On each of a welding machine's two stocks, a hand slide carries the torch gear. The slide has to stand 63.5 mm above a 15.9 mm steel plate, and you are designing what goes between. Forty a year.

The slide's iron base is 70 mm wide and 180 mm long, flat below. Two M8 screws come down through it on its centreline, 22 mm each side of its middle, and reach 12 mm below its underside. The gear weighs about 20 kg and hangs 200 mm to one side, which tips the slide across its width with 40 N m.  What you design must not twist when the operator turns the slide's handwheel.

A piece of rectangular tube, 76.2 × 63.5 mm, has the right height as it comes, so a saw cut and two threads finish it. A closed section also resists twist better than a pair of plates. S235 welds straight to the plate below.

The wall is 9.53 mm thick because the M8 screws thread into it: that gives more than one diameter of thread without nuts inside the tube. The two holes are 44 mm apart, in the top wall only.

The length is 170 mm, so the slide's ends overhang by 5 mm and its end faces stay free. The corners leave 52 mm of flat width. The 40 N m then pulls each screw with about 40,000 / 26 / 2 = 770 N, which is light for M8.

The part in OpenSCAD (millimetres):

```openscad
// Slide riser. The tube runs along z from its end at z = 0, centred on x = y = 0; +y is up, toward the slide.

$fn = 96;

T10 = 9.53;
RISER_W = 76.2;
RISER_H = 63.5;
RISER_L = 170;
RISER_R = 12;
TABLE_ROWS = [-22, 22];
eps = 0.01;

module rounded_rectangle(wide, high, radius) {
    offset(r = radius)
        square([wide - 2 * radius, high - 2 * radius], center = true);
}

// Rectangular hollow section along z.
module box_tube(wide, high, wall, length, radius) {
    linear_extrude(length)
        difference() {
            rounded_rectangle(wide, high, radius);
            rounded_rectangle(wide - 2 * wall, high - 2 * wall, radius - wall);
        }
}

difference() {
    box_tube(RISER_W, RISER_H, T10, RISER_L, RISER_R);
    for (z = TABLE_ROWS)
        translate([0, RISER_H / 2 + eps, RISER_L / 2 + z])
            rotate([90, 0, 0])
                cylinder(d = 8, h = T10 + 2 * eps);
}
```
